Lower half of the oil-filled gearbox that turns a robot arm on its base. Datum: output axis, and the joint face with the lid; x forward, depths downward, mm.
- Hangs in the base, whose deck lies 12 deep. Fourteen M8 clamp lid and case to it: (151, ±49), (102, ±122), (22, ±157), (−62, ±157), (−200, ±145), (−290, ±123), (−172, −55), (−365, 0). Lid dowels of 8: (130.2, 87.8), (−380, −30).
- Output (0, 0): taper bearing cup 140, back 64 deep on a 0.5 shim; seal 120 below it.
- Shafts: 6205 at (−133.4, 71.2), 72 deep; 6002 at (−216.8, 52.4), 68 deep.
- Wheels 265, 147 and 135 across; motor 121 across at (−277.3, 0). What passes the motor's seal leaves by a port of 4 in its face at (−324.8, 23.6), 44 deep, and must run out through the case's floor; an O-ring 5x2 keeps the gear oil out of it.
- Oil drain: M16x1.5 pipe from +y at x −30, 57 deep at the base's wall and 59 at the case.
- Cables pass at (−332, −76); a battery 27 wide stands between (−394, 78) and (−341, 78).
- Output peak 1,200 N m. 1,000 a year.

The case must hold three shafts at exact centres and keep the oil in. The last mesh has 1,200 / 0.13 = 9.2 kN at the pitch circle, and with 20° teeth loads its shafts with 9.2 / cos 20° = 9.8 kN.

I sand-cast it in iron on one core. The joint face and every bearing seat are then machined in one set-up, so the centres don't depend on re-clamping.

- A 12 mm flange fills the space between deck and lid, and the same fourteen screws clamp it.
- Below it the wall follows the wheels with 4.5 mm of air. It is 10 mm thick at the top and about 9 at the bottom, after draft.
- The output cup sits in a hub that rises from the floor, with its seat 0.03 under size for a press fit. The two ball bearings slide in seats of 52.01 and 32.01, so the shafts can be lowered in ready built.
- The flange is pierced for the cables and the battery.
- Threads in the underside take earth screws and cable saddles.

CAD program (CadQuery, mm):

```python
"""Gearcase, lower half. It hangs in the base by its flange, which the lid's screws clamp.

z runs upward from the base's foot; the joint face with the lid lies at z = 160.
Shafts and motor are placed in the plane AXIS_1, which lies 77 below that face and is turned by 251.5 degrees.
"""

import math
import cadquery as cq


def polar(radius, angle, centre=(0, 0)):
    return centre[0] + radius * math.cos(math.radians(angle)), centre[1] + radius * math.sin(math.radians(angle))


def heading(a, b):
    return math.degrees(math.atan2(b[1] - a[1], b[0] - a[0]))


def meet(a, from_a, b, from_b):
    """The point at these distances from a and b, on the right of the line from a to b."""
    span = math.dist(a, b)
    return polar(from_a, heading(a, b) - math.degrees(math.acos((from_a**2 + span**2 - from_b**2) / (2 * from_a * span))), a)


def centres(stage):
    module, pinion, wheel = stage
    return module * (pinion + wheel) / 2


def set_centres(stage):
    """The centre distance at which a mesh has SET_PLAY."""
    return centres(stage) - (2 * BACKLASH * stage[0] - SET_PLAY) / (2 * math.tan(math.radians(20)))


ORIGIN = (0, 0)
DRAFT = 1
EDGE = 0.5  # lead-in on turned edges
SEAT = 0.01  # the step by which a seat is bored under or over its bearing
SHIM = 0.5  # picked at assembly for the taper roller bearing's preload
BACKLASH = 0.02  # off each tooth, in modules
SET_PLAY = 0.05
CLAMP_HOLE = (5, 15, 6)  # hole, counterbore and its depth for the screws that hold a casting on the mill
PITCH = {3: 0.5, 4: 0.7, 5: 0.8, 6: 1, 8: 1.25, 10: 1.5, 12: 1.5, 16: 1.5}
CLEAR = {3: 3.4, 4: 4.5, 5: 5.5, 6: 6.6, 8: 9, 10: 11}
BEARINGS = {"6002": (15, 32, 9), "6005": (25, 47, 12), "6202": (15, 35, 11), "6203": (17, 40, 12), "6205": (25, 52, 15), "6802": (15, 24, 5),
            "6804": (20, 32, 7), "61806": (30, 42, 7), "61808": (40, 52, 7), "61904": (20, 37, 9), "61912": (60, 85, 13), "61824": (120, 150, 16),
            "3002": (15, 32, 13), "3202": (15, 35, 15.9), "NNF5005": (25, 47, 30)}  # bore, outside, width
TAPER_BEARINGS = {"32920": (100, 140, 25), "32006": (30, 55, 17)}
SEALS = {"120": (120, 140, 7), "100": (100, 120, 8), "70": (70, 90, 10), "32": (32, 42, 4), "20": (20, 35, 7)}
CORD_ROOM = (2.8, 1.5)
STAGE_1, STAGE_2, STAGE_3 = (1.25, 22, 106), (1.5, 18, 96), (2.5, 17, 104)  # module, pinion, wheel: 157 to 1
MOTOR_AT = (88, -263)
FIRST_AT = meet(ORIGIN, 223, MOTOR_AT, centres(STAGE_1) + 0.1)  # this mesh has 0.12 of play, which allows for the motor's in its seat
SECOND_AT = meet(ORIGIN, set_centres(STAGE_3), FIRST_AT, set_centres(STAGE_2))
CASE_FLOOR, CASE_BOSS, CASE_JOINT = 10, 18, 77
FIRST_FOOT, SECOND_FOOT, SECOND_BOSS = 9, 5, 78  # floors of the bearing seats, and the boss round the second's
MOTOR_ROOM = 127
SHIELD = (33, 39)
WEEP_PORT = polar(53, -98)
WEEP_D = 4
WEEP_FACE = SHIELD[0] - 0.3
WEEP_AT = MOTOR_AT[0] + WEEP_PORT[0], MOTOR_AT[1] + WEEP_PORT[1]
BASE_R = 267
BASE_TOP = 148
TAIL_AT = (-352, 0)
DOME_R = 166
DECK_JOINT = 160
DECK_PLAN = [(0, 0, DOME_R + 1), (-133, 72, 97), (*TAIL_AT, 114), (-133, -72, 97)]
SUMP_Z, SUMP_FILLET = 80, 9  # underside of the axis 1 gearcase
SUMP = [(ORIGIN, 294), (SECOND_AT, 176), (FIRST_AT, 164), (MOTOR_AT, 148), ((107, -194), 50)]  # place in the gearcase, diameter
DECK_NOTCHES = {(x, side * y): side * way for side in (1, -1) for (x, y), way in
                [*((polar(159, a), a) for a in (18, 50, 82)), ((-62, 157), 90), ((-200, 145), 104), ((-290, 123), 104)]}  # place and outward way
DECK_SCREWS = [*DECK_NOTCHES, (-172, -55), (-365, 0)]
DECK_DOWELS = [polar(157, 34), (-380, -30)]
SUMP_CLAMPS = {way: [polar(158, 66 + way * 6), polar(158, way * 6 - 34), (way * 20 - 130, -140), (-440, way * 25)] for way in (1, -1)}
DRAIN_AT, DRAIN_Z, DRAIN_PIPE, DRAIN_BOSS = (-30, BASE_R), 103, (22, 114), 150  # axis 1 oil drain, piped to the left wall
BASE_SADDLES = {(-228, -45): 40, (-205, 22): -5, (-300, -35): 35}  # place and heading
BASE_EARTHS = {"supply": (-80, -105), "stand": (-72, -78), "lower arm": (-88, -62), "elbow": (-100, -44)}  # where each earth wire starts
RISER_AT = (-332, -76)  # cable way up through the flange
BATTERY_ENDS = ((-394, 78), (-341, 78))
BATTERY_D = 27
BASE = cq.Plane.XY()
AXIS_1 = cq.Plane(origin=(0, 0, DECK_JOINT - CASE_JOINT), xDir=(*polar(1, 180 - heading(ORIGIN, MOTOR_AT)), 0), normal=(0, 0, 1))
# square to the left wall, which leans back by its draft
DRAIN = cq.Plane(origin=(DRAIN_AT[0], DRAIN_AT[1] - DRAIN_Z * math.tan(math.radians(DRAFT)), DRAIN_Z),
                 xDir=(-1, 0, 0), normal=(0, *polar(1, DRAFT)))


def seat_d(code):
    """The bore into which a bearing's outer ring is pressed."""
    outside = (BEARINGS | TAPER_BEARINGS)[code][1]
    return outside - SEAT * (3 if code in TAPER_BEARINGS else 2 if outside > 60 else 1)


def slip_d(code):
    """The bore in which a bearing's outer ring slides."""
    return BEARINGS[code][1] + SEAT


def belt(plan, circles, grow=0):
    """Draws the outline of a belt round circles (x, y, radius), which are listed anticlockwise."""
    circles = [(x, y, r + grow) for x, y, r in circles]
    pairs = list(zip(circles, circles[1:] + circles[:1]))
    ways = [heading(a, b) - math.degrees(math.acos((a[2] - b[2]) / math.dist(a[:2], b[:2]))) for a, b in pairs]
    plan = plan.moveTo(*polar(circles[0][2], ways[-1], circles[0]))
    for k, (a, b) in enumerate(pairs):
        wrap = (ways[k] - ways[k - 1]) % 360
        plan = plan.threePointArc(polar(a[2], ways[k - 1] + wrap / 2, a), polar(a[2], ways[k], a))
        plan = plan.lineTo(*polar(b[2], ways[k], b))
    return plan.close()


def holes(places, diameter, start, end, on=BASE):
    return cq.Workplane(on).workplane(offset=start).pushPoints(places).circle(diameter / 2).extrude(end - start)


def turned(places, profile, on=BASE):
    """Turns a profile of (radius, height) and sets it at each place."""
    tool = cq.Workplane("XZ").polyline(profile).close().revolve(360, (0, 0, 0), (0, 1, 0)).val()
    return cq.Workplane(on).pushPoints(places).eachpoint(lambda at: tool.moved(at), True)


def clamp_sinks(places, face, way):
    """Sunk with a 118 degree drill."""
    head, floor = CLAMP_HOLE[1], face + way * CLAMP_HOLE[2]
    tip = floor + way * 0.6 * (head / 2 - 1)
    return turned(places, [(0, face), (head / 2, face), (head / 2, floor), (1, tip), (0, tip)])


def seat(at, diameter, face, floor, on=BASE, relief=0):
    """A bored seat with a lead-in; the relief under it clears a bearing's inner ring."""
    way = math.copysign(1, floor - face)
    r = diameter / 2
    profile = [(0, face), (r + EDGE, face), (r, face + way * EDGE), (r, floor)]
    if relief:
        profile += [(r - 2.5, floor), (r - 2.5, floor + way * relief)]
    return turned([at], [*profile, (0, floor + way * relief)], on)


def tip_d(module, teeth):
    return module * (teeth + 2)


def on_axis_1(at):
    return AXIS_1.toWorldCoords((*at, 0)).toTuple()[:2]


def sump_plan():
    """The outside of the axis 1 gearcase under its flange."""
    rounds = [*((on_axis_1(at), diameter) for at, diameter in SUMP), ((DRAIN_AT[0], DRAIN_BOSS - 25), 50)]
    plan = cq.Workplane("XY", origin=(0, 0, BASE_TOP))
    for at, diameter in rounds:
        plan = plan.union(holes([at], diameter + 2 * SUMP_FILLET, BASE_TOP, BASE_TOP - 1))
    return plan.faces(">Z").wires().toPending().offset2D(-SUMP_FILLET)


def gearcase_body():
    deck = belt(cq.Workplane("XY", origin=(0, 0, DECK_JOINT)), DECK_PLAN, 0.5).extrude(BASE_TOP - DECK_JOINT, taper=DRAFT)
    return deck.union(sump_plan().extrude(SUMP_Z - BASE_TOP, combine=False, taper=DRAFT))


def gearcase_room(hub_d, hub_top):
    """The oil room of a gearcase, as cast."""
    room = holes([MOTOR_AT], MOTOR_ROOM, CASE_BOSS - 2, CASE_JOINT + 5, AXIS_1)
    for at, stage in ((FIRST_AT, STAGE_1), (SECOND_AT, STAGE_2), (ORIGIN, STAGE_3)):
        room = room.union(holes([at], tip_d(stage[0], stage[2]) + 9, CASE_FLOOR, CASE_JOINT + 5, AXIS_1))
    weep_way = heading(MOTOR_AT, WEEP_AT)
    weep_rib = (
        cq.Workplane(AXIS_1).workplane(offset=CASE_FLOOR)
        .pushPoints([polar(10, weep_way, WEEP_AT)])
        .slot2D(20 + 22, 22, weep_way)
        .extrude(WEEP_FACE - 2 - CASE_FLOOR)
    )
    return (
        room
        .cut(holes([ORIGIN], hub_d, CASE_FLOOR, hub_top, AXIS_1))
        .cut(holes([FIRST_AT], 66, CASE_FLOOR, CASE_BOSS, AXIS_1))
        .cut(holes([SECOND_AT], SECOND_BOSS, CASE_FLOOR, CASE_BOSS, AXIS_1))
        .cut(weep_rib)
        .cut(holes([WEEP_AT], 17, CASE_FLOOR, WEEP_FACE, AXIS_1))
        .union(holes([ORIGIN], 112, -10, 37, AXIS_1))
    )


battery_slot = (
    cq.Workplane("XY", origin=(0, 0, BASE_TOP))
    .pushPoints([((BATTERY_ENDS[0][0] + BATTERY_ENDS[1][0]) / 2, BATTERY_ENDS[0][1])])
    .slot2D(math.dist(*BATTERY_ENDS) + BATTERY_D + 1, BATTERY_D + 1)
    .extrude(DECK_JOINT - BASE_TOP)
)

case = (
    gearcase_body()
    .cut(gearcase_room(151, 36))
    .cut(seat(FIRST_AT, slip_d("6002"), CASE_BOSS, FIRST_FOOT, AXIS_1, relief=1))
    .cut(seat(SECOND_AT, slip_d("6205"), CASE_BOSS, SECOND_FOOT, AXIS_1, relief=1))
    .cut(holes([WEEP_AT], WEEP_D + 5, SHIELD[0] - CORD_ROOM[1], WEEP_FACE, AXIS_1))
    .cut(holes([WEEP_AT], WEEP_D, -5, WEEP_FACE, AXIS_1))
    .cut(seat(ORIGIN, seat_d("32920"), 36, 13 - SHIM, AXIS_1))
    .cut(seat(ORIGIN, SEALS["100"][1], SUMP_Z, SUMP_Z + 20))
    .cut(holes(DECK_SCREWS, CLEAR[8], BASE_TOP, DECK_JOINT))
    .cut(holes(DECK_DOWELS, 8, BASE_TOP, DECK_JOINT))
    .cut(holes([RISER_AT], 30, BASE_TOP, DECK_JOINT))
    .cut(battery_slot)
)
for (way, places), face in zip(SUMP_CLAMPS.items(), (BASE_TOP, DECK_JOINT)):
    case = case.cut(holes(places, CLAMP_HOLE[0], BASE_TOP, DECK_JOINT)).cut(clamp_sinks(places, face, way))
case = case.cut(holes([ORIGIN], 16, -DRAIN_PIPE[1] - 24, -DRAIN_PIPE[1], DRAIN))  # M16 x 1.5

# Blind M4 threads, drilled two and a half pitches further.
threads = [*BASE_SADDLES, *BASE_EARTHS.values()]
case = (
    case
    .cut(holes(threads, 4, SUMP_Z, SUMP_Z + 8))
    .cut(holes(threads, round(4 - PITCH[4], 1), SUMP_Z + 8, SUMP_Z + 8 + 2.5 * PITCH[4]))
)

result = case
```
